A lift chain turns back over a pulley at the top of a truck's mast, and this pin carries the pulley with 15 kN. It sits in two welded lugs, each 9.5 mm thick, with reamed 25 mm holes and 63 mm between them. Midway between the lugs, two bearings stand on bushes of 25.04 mm bore, their centres 40 mm apart; the bushes fill 62 of the 63 mm. Fixing the pin must not draw the lugs together, or the bushes would jam. On one side the lift's rod passes 19 mm from the lug's outer face. The pin has to come out for a chain change. 600 a year, indoors.

Each bearing passes 7.5 kN to the pin 16.3 mm from the middle of its lug, which is 122 N·m. In a 25 mm pin with a tapped end that gives about 82 MPa, so plain C45 is enough. The shank is turned to 24.96, a sliding fit that zinc does not close.

A head 31 across and 5 thick bears on the lug away from the rod. The other end has an M10 thread, 22 deep, for a bolt and a wide washer. The shank is 83.1 long against 82.1 over the lugs, so the washer tightens on the pin's end and leaves the lugs 1 mm free. But then nothing clamps the pin either, and with a plain round head it would turn with the bolt, which could be neither tightened nor undone. So the head has two flats, 27 across, for a spanner.

Washer and a flat hexagon head then stand about 10 mm out of the lug, half of what the rod allows. A 1 mm chamfer guides the pin through the bushes.

The model, in build123d:

```python
"""Pulley pin."""

from build123d import *

T10 = 9.53
PITCH = {3: 0.5, 4: 0.7, 5: 0.8, 6: 1, 8: 1.25, 10: 1.5, 12: 1.75}
LEAD = 1  # lead-in chamfer on the pin's end
HEAD_FLATS = 27  # across the head, for a spanner that holds the pin against its bolt
CHAIN_X = 80
PULLEY_W = 56
PULLEY_X = CHAIN_X - PULLEY_W / 2
PULLEY_PIN_D = 25
BUSH_FLANGE = 3
PULLEY_PLAY = 0.5
LUG_X = (PULLEY_X - BUSH_FLANGE - PULLEY_PLAY - T10, PULLEY_X + PULLEY_W + BUSH_FLANGE + PULLEY_PLAY)
CUT = Mode.SUBTRACT


def turned(profile, place=Location(), mode=Mode.ADD):
    """Revolves (radius, z) points about the z of place."""
    with BuildSketch(Plane(place * Rot(90, 0, 0))) as section:
        Polygon(*profile, align=None)
    revolve(section.sketch, Axis(place.position, Plane(place).z_dir), mode=mode)


PIN_L = LUG_X[1] + T10 - LUG_X[0] + 1  # stands out of the lugs, so that its bolt squeezes nothing but the washer


def tapped_blind(d, depth, place, pitch=None):
    """A tapped hole down from place, with the tap drill's run-out and point."""
    pitch = pitch or PITCH[d]
    core, floor = (d - pitch) / 2, -depth - 3 * pitch
    turned([(0, 0), (d / 2, 0), (d / 2, -depth), (core, -depth), (core, floor), (0, floor - 0.6 * core)], place, CUT)


r = PULLEY_PIN_D / 2 - 0.02
with BuildPart() as part:
    turned([(0, -5), (15, -5), (15.5, -4.5), (15.5, 0), (r, 0), (r, PIN_L - LEAD), (r - LEAD, PIN_L), (0, PIN_L)])
    with Locations(*[(0, s * (HEAD_FLATS / 2 + 5), 0) for s in (-1, 1)]):
        Box(40, 10, 20, mode=CUT)  # passes clear of the shank
    tapped_blind(10, 22, Pos(0, 0, PIN_L))

result = part.part
```
